Where the lead leaves a servo's case, it must be sealed against dust and rain and held when customers tug on it. The lead is three wires of 1.4 mm, side by side.

Datum: the wall's outer face, at the lead's centre, in mm. The wall is 0.95 thick, with a notch 5.6 wide, open at the bottom and reaching z=1.4. Its inner face is flat for only 2.0 to each side of the lead's centre; from there it curves inward at a radius of 3, and the wall is 1.62 thick at 3.9 from the centre. A flat cover closes it at z=-1.8. A seam ring of 0.5 cord crosses the notch at the wall's inner side, in a rebate 0.355 deep and 0.8 high above the cover. Inside the case, a circuit board's edge stands 2.8 from the datum, and 7.8 of width is free above the cover's lip, at z=-1.0. Outside there is 7 of room.

The case can reach 80 °C. The part is slid in with the lead already through it. 4,000 a year.

Silicone rubber seals and stands 80 °C. The grommet is moulded in one piece, in a two-part mould that opens on the lead's middle plane, round a core for the wires.

The neck is 0.15 mm larger than the notch on every side, so wall and cover squeeze it. Its underside is stepped, which leaves room for the seam ring to pass.

Flanges trap the wall from both sides. The inner one takes the tug: 7.8 mm wide and 1.6 mm thick in the middle, thinning to 0.93 mm at its side edges where the wall curves inward, it bears on the wall at both sides of the notch and above it, and stops 0.25 mm short of the board. The outer one is 6.6 × 4.2 mm and covers the notch.

The passage follows the three wires, with 1.2 mm holes on 1.4 mm wires, joined by a 0.6 mm slot, so it is tight round the outline of all three. But friction alone doesn't hold the lead in it: some 0.2 MPa on 80 mm², at a friction of 0.5, gives about 8 N, and a hand can pull several times that. Unbonded, the lead slides through at a harder tug and loads its joints on the board. So it is bonded in over the passage's whole 7.85 mm, with a silicone adhesive that also holds on the wires' insulation. The adhesive is smeared on the wires as they are drawn in, and cures before the grommet is slid into the notch. A tug of 30 N shears the bond at 0.4 MPa; such adhesives hold 1 MPa or more. The pull then falls on the inner flange: 30 N on the 14 mm² that bears on the wall is 2 MPa, under which soft silicone yields by a good part of its thickness and may slip through the notch. So the wires also need slack before their joints: 1.5 mm, nearly the flange's thickness. The board's pads stand only 2.15 mm behind the flange, which leaves no room for it. The board's designer is asked to set them 8 mm behind the flange, so that 9.5 mm of wire fits between, bowed 2.5 mm to one side. And bonded samples must stand a pull of 30 N in the case before the lead counts as held. Outside, the body tapers to 5.4 × 2.6 mm at 5.3 mm from the wall, so the lead bends gradually instead of at an edge.

The model, in build123d:

```python
"""Grommet. As moulded, before the case squeezes its neck; along x from the case's end face, centred on the lead."""

import math
from build123d import *

CASE_L = 40.6
Z_LOWER_SEAM = 2.5
CAVITY_L = 38.7
CAVITY_W = 18.1
CAVITY_CUT = 5.8
CAVITY_R = 3
LIP_PLAY = 0.025
REBATE_W = 0.38
REBATE_H = 0.8
Z_LEAD = 4.3
WIRE_D = 1.4
FLANGE, FLANGE_T, GROMMET_L, GROMMET_R = (6.6, 4.2), 1.4, 5.3, 0.25
TAPER_ROOT, TAPER_TIP = (6, 3.5), (5.4, 2.6)
NOTCH_W = 5.6
Z_NOTCH = 5.7
INNER_FLANGE_W, INNER_FLANGE_T, Z_INNER_FLANGE = 7.8, 1.6, 6.8
NECK_SQUEEZE, PASSAGE_D, PASSAGE_WEB = 0.15, 1.2, 0.6  # the squeeze is on each side
FROM_LEFT = (Align.MIN, Align.CENTER)


def cavity_outline(grow=0):
    """The eight-sided room inside the case, seen from above; the inner flange follows its end wall."""
    with BuildSketch() as outline:
        Rectangle(CAVITY_L + 2 * grow, CAVITY_W + 2 * grow)
        chamfer(outline.vertices(), CAVITY_CUT + grow * (2 - math.sqrt(2)))
        fillet(outline.vertices(), CAVITY_R + grow)
    return outline.sketch


def lead_passage():
    """Follows the ribbon's three wires, and is tight on them: it seals the lead, which is bonded in over the whole length."""
    with BuildSketch() as passage:
        with GridLocations(WIRE_D, 0, 3, 1):
            Circle(PASSAGE_D / 2)
        Rectangle(2 * WIRE_D, PASSAGE_WEB)
    return passage.sketch


across = Plane.YZ.offset
foot, top = Z_LOWER_SEAM - NECK_SQUEEZE - Z_LEAD, Z_NOTCH + NECK_SQUEEZE - Z_LEAD
step, wall = foot + REBATE_H, (CASE_L - CAVITY_L) / 2
land, back = wall - REBATE_W + LIP_PLAY, wall + INNER_FLANGE_T
with BuildPart() as grommet:
    for x, size in ((FLANGE_T, TAPER_ROOT), (GROMMET_L, TAPER_TIP)):
        with BuildSketch(across(x)):
            RectangleRounded(*size, GROMMET_R)
    loft()
    with BuildSketch(across(0)):
        RectangleRounded(*FLANGE, GROMMET_R)
    extrude(amount=FLANGE_T)

    # Neck in the wall's notch, stepped over the seam ring
    with BuildSketch(Plane.XZ):
        Polygon((0, foot), (0, top), (-back, top), (-back, step), (-land, step), (-land, foot), align=None)
    extrude(amount=NOTCH_W / 2 + NECK_SQUEEZE, both=True)

    # Inner flange: it lies against the wall on both sides of the notch and above it, and takes a pull on the lead
    with BuildSketch(Plane.XY.offset(step)):
        with Locations((-CASE_L / 2, 0)):
            add(cavity_outline())
        with Locations((-back, 0)):
            Rectangle(back, INNER_FLANGE_W, align=FROM_LEFT, mode=Mode.INTERSECT)
    extrude(amount=Z_INNER_FLANGE - Z_LEAD - step)
    with BuildSketch(across(-back)):
        add(lead_passage())
    extrude(amount=back + GROMMET_L, mode=Mode.SUBTRACT)

result = grommet.part
```
